Background: a small driverless pallet truck has a welded steel chassis. Two upright posts carry the lift, and two legs run forward along the floor. This member joins posts and legs at the bottom.

- It lies on the base plate, across the truck. All widths are from the truck's middle plane.
- Posts of 40 × 30 × 3 mm S235 tube stand on it, centred at 132 mm each side, with their 40 mm side fore and aft. Their feet are 30 mm above the base plate.
- The outer walls of the legs close its ends, with their inner faces at 269 mm.
- Fore and aft it has 40 mm, between the bulkheads and the ends of the legs' floors.
- At worst, each post brings in 370 N m that tips it forward, and the lift pushes back at the middle with 2.8 kN.
- Dry halls.
- 200 a year.

The posts' moment arrives as twist, so a closed section is the right one. The posts' own tube, 40 × 30 × 3 mm in S235, fits the space exactly when laid with its 40 mm side fore and aft. One bar stock then serves three pieces.

A square saw cut at 538 mm is the only operation. Both ends meet the legs' outer walls, so the moment reaches those walls directly.

Twist: 370 N m / (2 × 982 mm² × 3 mm) = 63 MPa in shear, if one side took it all. Bending between the posts: 2.8 kN × 264 mm / 4 = 185 N m, over a section modulus of 3,635 mm³, gives 51 MPa. Together that is about 120 MPa, half of what S235 yields at. An open channel of the same wall would be far softer in twist.

The model, in FreeCAD:

```python
"""Cross tube. It takes the load's moment from the posts into both walls of the legs.

z runs across the truck from its middle plane, x fore and aft, and y is up; the origin is in the middle of the section.
"""

import FreeCAD as App
import Part
from FreeCAD import Vector

FRAME_T = 3
FORK_Y = 193
FORK_W = 180
LEG_PLAY = 7  # all round the leg, for 3 of weld pull on the chassis and 3 on the fork
LEG_W = FORK_W - 2 * (FRAME_T + LEG_PLAY)
LEG_T = 4
POST_D = 40
POST_W = 30
POST_WALL = 3
POST_R = 6
TUBE_HALF = FORK_Y + LEG_W / 2 - LEG_T


def rounded_bar(d, w, r):
    bar = Part.makeBox(d, w, 2 * TUBE_HALF, Vector(-d / 2, -w / 2, -TUBE_HALF))
    long_edges = [e for e in bar.Edges if e.BoundBox.ZLength > TUBE_HALF]
    return bar.makeFillet(r, long_edges)


outer = rounded_bar(POST_D, POST_W, POST_R)
inner = rounded_bar(POST_D - 2 * POST_WALL, POST_W - 2 * POST_WALL, POST_R - POST_WALL)
tube = outer.cut(inner)

result = tube
Part.show(result)
```
